A front corner of a 300 kg (laden) mobile robot needs a bracket that carries a castor, two power converters and the covers. We build 300 a year. Datum: floor and the robot's centre lines; x outward, y toward the end.

- Frame: a vertical steel wall, outer face x = 108, ending at y = 369; a floor plate, top z = 33, ending at y = 197. A weld bead fills the corner between the two.
- Castor: top plate at z = 100, centre (179, 285), four M8 on 54 x 72, trail 25. Up to 850 N.
- Side covers: seat at x = 254, M4 at y = 236, z = 79 and y = 290, z = 51.
- End door: M4 at x = 147, z = 79, seat 6 inside an end bowed to R1500, y = 400 at its middle. The door's skirt stands below the seat, up to z = 68.
- Behind both z = 79 screws: a range sensor, looking out 23 either side, held by M3 at 11.5.
- On top: a post with an 8 mm spigot at (172, 254); converters on M4 pairs 98 apart at (182, 290) and (182, 219); a diode on M4, 48 apart, at (160, 346).
- Underneath: three clips for the sensors' lead, on M4 at (233.5, 272), (233.5, 322) and (200, 343.5).

One bent plate can meet the castor, the frame and three cover screws, so I laser-cut it from 4 mm S355, tap it, bend it and weld it in.

The plate lies on the castor at z = 100 and is welded along the wall. With the castor's wheel trailing outward, 850 N acts 96 mm from the wall: 82 N m. The 173 mm long root has a section modulus of 173 x 4² / 6 = 461 mm³, so it sees 177 MPa even if nothing else helps. A leg bent down at the inner edge stands on the floor plate and does help. Its lower corner at the wall is cut off by 6 x 6 mm in the blank: a square corner would land on the weld bead there and hold the leg off the floor plate by the bead's height.

Two more flanges face the covers. The side one reaches down to z = 43 to take both side screws. The end one is turned 5.6 degrees to follow the bow. Each has the sensor's two windows cut in it.

The castor's holes are 8 mm for pressed-in studs, so it comes off from below with four nuts. Three more M4 holes take clips that hold the sensor lead above the castor. Tumbling breaks the edges before welding.

The model, in CadQuery:

```python
"""Converter bracket, in the brief's axes. BACK (+y) is toward the robot's end, FRONT toward its middle."""

import math
import cadquery as cq

WIDTH, LENGTH = 520, 800
END_R = 1500
END_CENTRE = LENGTH / 2 - END_R
WALL = 3
SKIRT_TOP = 68
SKIRT_SCREW_Y, SKIRT_SCREW_Z = 290, 51
EYE_Z, EYE_X, EYE_Y, EYE_PITCH, EYE_L, EYE_H = 79, 147, 236, 23, 14, 8  # sensor windows, two beside each panel screw
PLATE = 4
SHEET = 3
FLOOR_Z = 29
FLOOR_TOP = FLOOR_Z + PLATE
SPINE_X = 105
SPINE_Y = 375
SPINE_OUT = SPINE_X + SHEET
CASTOR_X = 179
CASTOR_Y = 285
CASTOR_H = 100
CASTOR_HOLES = (27, 36)
BRACKET_TOP, BRACKET_Y, FLANGE_INSET = CASTOR_H + PLATE, 196, 2 * WALL
CLIP_X = 243
CLIP_YS = (272, 322)
CLIP_END = (200, 353)
CLIP_REACH = 9.5
POST_X = 172
POST_Y = 254
POST_SPIGOT = 8
CONVERTER_SPOTS = [(182, 290), (182, 219)]
CONVERTER_HOLE = 49
DIODE_AT = (160, 346)
DIODE_HOLE = 24
EYE_SCREW = 11.5
CLEAR = {3: 3.4, 4: 4.5, 5: 5.5, 6: 6.6, 8: 9, 10: 11}  # ISO 273 clearance holes
UP, DOWN, RIGHT, LEFT, BACK, FRONT = (0, 0, 1), (0, 0, -1), (1, 0, 0), (-1, 0, 0), (0, 1, 0), (0, -1, 0)


def four(x, y):
    return [(x, y), (-x, y), (-x, -y), (x, -y)]


def two(half, centre=(0, 0)):
    return [(centre[0] - half, centre[1]), (centre[0] + half, centre[1])]


def around(centre, spots):
    return [(centre[0] + x, centre[1] + y) for x, y in spots]


CLIPS = [*[((CLIP_X, y), LEFT) for y in CLIP_YS], (CLIP_END, FRONT)]  # where the lead lies, and the way to the clip's screw
CLIP_SCREWS = [(x + CLIP_REACH * way[0], y + CLIP_REACH * way[1]) for (x, y), way in CLIPS]


def holes(d, spots, plane):
    """Cutters through the sheet whose outer face lies on the plane."""
    return cq.Workplane(plane).pushPoints(spots).circle(d / 2).extrude(-PLATE)


def flange(a, b, out, way, t, leg, corner=0):
    """A square bend of inside radius t. It starts at the line a-b on the sheet's inner face, runs out, and stands leg high toward way."""
    a, b, out, way = cq.Vector(a), cq.Vector(b), cq.Vector(out), cq.Vector(way)
    along = out.cross(way)
    start = a if (b - a).dot(along) > 0 else b
    length = (b - a).Length
    mid = t * math.sqrt(0.5)
    bend = (
        cq.Workplane(cq.Plane(start + way * t, out, along))
        .moveTo(0, -t)
        .lineTo(0, -2 * t)
        .threePointArc((2 * mid, -2 * mid), (2 * t, 0))
        .lineTo(t, 0)
        .threePointArc((mid, -mid), (0, -t))
        .close()
        .extrude(length)
    )
    face = (
        cq.Workplane(cq.Plane(start + (way + out) * t, way, out))
        .rect(leg - t, length, centered=False)
        .extrude(t)
    )
    if corner:
        face = (
            face.faces(cq.selectors.DirectionMinMaxSelector(way))
            .edges(cq.selectors.ParallelDirSelector(out))
            .fillet(corner)
        )
    return bend.union(face)


def end_face(x, inset=0):
    """The plane that touches the bowed end at x, level with the sensor windows; its z points outward."""
    turn = math.asin(x / END_R)
    out = cq.Vector(math.sin(turn), math.cos(turn), 0)
    return cq.Plane(cq.Vector(0, END_CENTRE, EYE_Z) + out * (END_R - inset), cq.Vector(-out.y, out.x, 0), out)


def side_face(y, inset=0):
    return cq.Plane((WIDTH / 2 - inset, y, EYE_Z), BACK, RIGHT)


SIDE_FLANGE, END_FLANGE = side_face(EYE_Y, FLANGE_INSET), end_face(EYE_X, FLANGE_INSET)
BRACKET_EDGE = SIDE_FLANGE.origin.x - 2 * PLATE
TOP = cq.Plane((0, 0, BRACKET_TOP), RIGHT, UP)


def eye_openings(face):
    """In a flange: a panel's screw, and a range sensor's windows and screw."""
    windows = cq.Workplane(face).pushPoints(two(EYE_PITCH)).slot2D(EYE_L - 1, EYE_H - 0.4).extrude(-PLATE)
    return windows.union(holes(4, [(0, 0)], face)).union(holes(CLEAR[3], [(EYE_SCREW, 0)], face))


tapped = [*[p for spot in CONVERTER_SPOTS for p in two(CONVERTER_HOLE, spot)], *two(DIODE_HOLE, DIODE_AT)]

# One leg stands on the floor plate, and the other carries the door.
outer, inner = [END_FLANGE.toWorldCoords((u, CASTOR_H - EYE_Z, -2 * PLATE)) for u in (-36, 36)]
bracket = (
    cq.Workplane("XY", origin=(0, 0, CASTOR_H))
    .polyline([
        (SPINE_OUT, BRACKET_Y),
        (BRACKET_EDGE, BRACKET_Y),
        (BRACKET_EDGE, 345),
        (218, 372),
        (outer.x, outer.y),
        (inner.x, inner.y),
        (SPINE_OUT, SPINE_Y - 2 * SHEET),
    ])
    .close()
    .extrude(PLATE)
    .union(flange((SPINE_OUT, BRACKET_Y, CASTOR_H), (BRACKET_EDGE - 14, BRACKET_Y, CASTOR_H), FRONT, DOWN, PLATE, CASTOR_H - FLOOR_TOP))
    .union(flange(outer, inner, END_FLANGE.zDir, DOWN, PLATE, CASTOR_H - SKIRT_TOP - 1, 4))
)
bracket = bracket.faces("<Z").edges("<X").chamfer(6)  # the leg clears the bead between wall and floor plate
bracket = (
    bracket
    .union(flange((BRACKET_EDGE, BRACKET_Y + 3, CASTOR_H), (BRACKET_EDGE, SKIRT_SCREW_Y + 12, CASTOR_H), RIGHT, DOWN, PLATE, CASTOR_H - SKIRT_SCREW_Z + 8, 5))
    .cut(eye_openings(END_FLANGE))
    .cut(eye_openings(SIDE_FLANGE))
    .cut(holes(4, [(SKIRT_SCREW_Y - EYE_Y, SKIRT_SCREW_Z - EYE_Z)], SIDE_FLANGE))
    .cut(holes(POST_SPIGOT + 0.4, [(POST_X, POST_Y)], TOP))
    .cut(holes(8, around((CASTOR_X, CASTOR_Y), four(*CASTOR_HOLES)), TOP))  # for pressed-in studs
    .cut(holes(4, CLIP_SCREWS + tapped, TOP))
)

result = bracket
```
